We need the body that guides the field of a switchable magnet gripper into the workpiece. Take z = 0 at the gripping face.

- Inside, on the z axis: a non-magnetic disc 29.7 x 0.5 mm closes the bottom. Above it sit a glued magnet, 29.9 x 9.2 mm, and a turning one, 29.8 x 10.8 mm, with a 0.5 mm slip disc between them.
- The magnets' poles face +y and -y. The two sides of the body must act as separate poles.
- A 42 mm ring sits on top at z = 24.2, with a 29.96 mm spigot 1.3 mm long.
- Four M2.5 screws enter 5 mm from the top, at radius 17.5 mm and 60, 120, 240 and 300 degrees from +x. A 2.5 x 8 mm pin at 90 degrees, radius 17.5 mm, is held here by half its length.

The work pulls with 727 N and drags sideways with 157 N. Surroundings are oily. We build 1,500 a year, so keep it cheap.

The field needs soft steel on the ±y sides and as little as possible between them. Separate poles with spacers would need joining and then boring, so I make one piece from S235: turned and bored, with two flats milled.

The outside is 42 mm, like the ring above, which gives poles 6 mm thick round the 30 mm bore. The flats are 31.2 mm apart and leave webs of 0.6 mm on the ±x sides. These saturate, and at about 2 T each passes only 0.6 x 24.2 mm x 2 T = 29 µWb.

A lip of 28.8 mm bore, 0.5 mm high, carries the closing disc, so the fixed magnet starts 1 mm above the work. The 30 mm bore also centres the ring's spigot.

The M2.5 threads are 6 mm deep and leave 1.25 mm of steel to the bore. A straight pull loads each screw with 727 / 4 = 182 N. The pin is pressed 4 mm deep. The gripping face is ground, and the housing is blackened against rust.

CAD program (FreeCAD, mm):

```python
"""Pole housing. Two poles in one piece; north is toward -y."""

import math
import FreeCAD as App
import Part
from FreeCAD import Vector

BODY_D = 42
POLE_H = 24.2
EDGE, LEAD = 0.2, 0.3  # broken edge, lead-in
DRILL_POINT = 140
REAM_STOCK, REAM_ROOM = 0.15, 0.6  # a reamed hole is drilled so much smaller and deeper
PRESS = -0.02
TAP_DRILL = {2.5: 2.05, 4: 3.3, 8: 6.8}
POLE_FLATS = 31.2  # leaves two webs of 0.6, which saturate and so part the poles
MAGNET_BORE = 30
LIP_D, LIP_H = 28.8, 0.5
INNER_CIRCLE_R = 17.5  # housing screws and locating pins
HOUSING_SCREW, HOUSING_ANGLES = (2.5, 16), (60, 120, 240, 300)
POLE_THREAD = (6, 7.5)  # tapped, drilled
LOCATING_PIN = (2.5, 8)
POLE_PIN_ANGLE = 90
PIN_SEAT = 4


def polar(r, angle):
    return r * math.cos(math.radians(angle)), r * math.sin(math.radians(angle))


HOUSING_SCREWS = [polar(INNER_CIRCLE_R, a) for a in HOUSING_ANGLES]
POLE_PIN = polar(INNER_CIRCLE_R, POLE_PIN_ANGLE)


def contour(side, *corners):
    """(r, z) points of a turned outside (side 1) or bore (-1), bottom to top. A corner is (diameter, z),
    then its chamfer if it has one: one size, or across and along."""
    ends = [(corners[0][0] - side, corners[0][1]), *corners, (corners[-1][0] - side, corners[-1][1])]
    points = []
    for before, (d, z, *size), after in zip(ends, corners, ends[2:]):
        if not size:
            points.append((d / 2, z))
            continue
        for other in (before, after):
            if other[1] == z:
                points.append((d / 2 + math.copysign(size[0], other[0] - d), z))
            else:
                points.append((d / 2, z + math.copysign(size[-1], other[1] - z)))
    return points


def turned(outside, bore):
    """The half section between an outside and its bore, to be revolved about z."""
    points = [Vector(r, 0, z) for r, z in [*outside, *reversed(bore)]]
    return Part.Face(Part.makePolygon(points + points[:1]))


def countersink(mouth, z=0):
    return Part.makeCone(0, mouth / 2, mouth / 2, Vector(0, 0, z - mouth / 2))


def drilled(d, depth, point=True):
    hole = Part.makeCylinder(d / 2, depth, Vector(0, 0, -depth))
    if point:
        tip = d / 2 / math.tan(math.radians(DRILL_POINT / 2))
        hole = hole.fuse(Part.makeCone(0, d / 2, tip, Vector(0, 0, -depth - tip)))
    return hole


def tapped(d, depth, drill_depth):
    return drilled(TAP_DRILL[d], drill_depth).multiFuse([
        drilled(d, depth, point=False),
        countersink(d + 2 * EDGE),
    ]).removeSplitter()


def reamed(d, fit, depth, lead=LEAD, room=REAM_ROOM, point=True):
    return drilled(d - REAM_STOCK, depth + room, point).multiFuse([
        drilled(d + fit, depth, point=False),
        countersink(d + 2 * (lead + EDGE), EDGE),
    ]).removeSplitter()


POLE_OUTSIDE = contour(1, (BODY_D, 0, EDGE), (BODY_D, POLE_H, EDGE))
POLE_BORE = contour(-1, (LIP_D, 0), (LIP_D, LIP_H), (MAGNET_BORE, LIP_H), (MAGNET_BORE, POLE_H, LEAD))

housing = turned(POLE_OUTSIDE, POLE_BORE).revolve(Vector(0, 0, 0), Vector(0, 0, 1), 360)
housing = housing.common(Part.makeBox(POLE_FLATS, 2 * BODY_D, POLE_H, Vector(-POLE_FLATS / 2, -BODY_D, 0)))

screw_hole = tapped(HOUSING_SCREW[0], *POLE_THREAD)
for x, y in HOUSING_SCREWS:
    housing = housing.cut(screw_hole.translated(Vector(x, y, POLE_H)))

pin_hole = reamed(LOCATING_PIN[0], PRESS, PIN_SEAT)
housing = housing.cut(pin_hole.translated(Vector(*POLE_PIN, POLE_H)))

result = housing.removeSplitter()
Part.show(result)
```
